We need the big wheel of the last chain stage at a robot's shoulder. It is driven by a 12-tooth pinion 128 mm away, and the stage has to reduce 8:1.

The chain has a pitch of 4.7625 mm, 2.48 mm rollers and 2.4 mm between its inner plates. Your wheel sits on a 10 mm shaft, clamped between two strips 16 mm wide and 66 mm long by two M4 bolts, 26 mm either side of the shaft along the strips. Those bolts pass the torque to the arm, 21.6 N m at the most. Covers of 84 mm radius turn with it on both sides. It moves at up to 17 degrees a second and only through 137 degrees. Weight counts, as this sits high on a robot that can tip. Build quantity is one a year.

8:1 from 12 teeth means 96, on a pitch circle of 145.6 mm. The tips reach 74 mm from the shaft, well inside the covers.

At full torque the chain pulls 21.6 / 0.0728 = 297 N. The motion is slow and short, so hard aluminium will do instead of steel: 7075-T6 sheet, 2 mm thick to run freely between plates 2.4 mm apart. The whole outline is routed, since one wheel doesn't justify gear cutting.

The two bolt holes are 4.2 mm, a close fit on M4, because they carry the torque. The bore is 10.1 mm.

Six 30 mm holes on a 46 mm radius take out about a quarter of the weight. They start 30 degrees off the bolts' line, which leaves webs 16 mm wide, so the strips lie on solid metal. Some 10 mm of rim remains under the teeth.

CAD program (CadQuery, mm):

```python
"""Shoulder sprocket."""

import math
import cadquery as cq


def turned(point, degrees):
    x, y = point
    c, s = math.cos(math.radians(degrees)), math.sin(math.radians(degrees))
    return (x * c - y * s, x * s + y * c)


def polar(radius, degrees):
    return turned((radius, 0), degrees)


CHAIN_PITCH = 4.7625
CHAIN_ROLLER = 2.48
CHAIN_TOOTH = 2
PIVOT_BOLT = 4.2
DISC_BOLT_R = 26
SHOULDER_TEETH = 96
LIGHTENING_R = 46
LIGHTENING_D = 30
JOINT_SEAT = 10


def pitch_radius(pitch, teeth):
    return pitch / 2 / math.sin(math.pi / teeth)


def toothed_outline(pitch, roller, teeth):
    """A sprocket's outline, with a gap on +x."""
    radius, step = pitch_radius(pitch, teeth), 360 / teeth
    roller_seat, tips = 0.52 * roller, pitch * (0.5 + 1 / math.tan(math.pi / teeth)) / 2
    x, y = polar(roller_seat, 120 + step / 4)
    flank = (radius + x, y)
    tip = polar(tips, 0.42 * step)
    gap = [(flank[0], -flank[1]), (radius - roller_seat, 0), flank, tip, polar(tips, 0.58 * step)]
    outline = cq.Workplane("XY").moveTo(tip[0], -tip[1])
    for k in range(teeth):
        seat_start, seat_bottom, seat_end, tip_start, tip_end = [turned(point, k * step) for point in gap]
        outline = (
            outline.lineTo(*seat_start)
            .threePointArc(seat_bottom, seat_end)
            .lineTo(*tip_start)
            .lineTo(*tip_end)
        )
    return outline.close()


def bolted_to_bar(body):
    return (
        body.faces(">Z").workplane(origin=(0, 0, 0))
        .hole(JOINT_SEAT + 0.1)
        .faces(">Z").workplane(origin=(0, 0, 0))
        .rarray(2 * DISC_BOLT_R, 1, 2, 1)
        .hole(PIVOT_BOLT)
    )


sprocket = toothed_outline(CHAIN_PITCH, CHAIN_ROLLER, SHOULDER_TEETH).extrude(CHAIN_TOOTH / 2, both=True)
sprocket = (
    bolted_to_bar(sprocket)
    .faces(">Z").workplane(origin=(0, 0, 0))
    .polarArray(LIGHTENING_R, 30, 360, 6)
    .hole(LIGHTENING_D)
)

result = sprocket
```
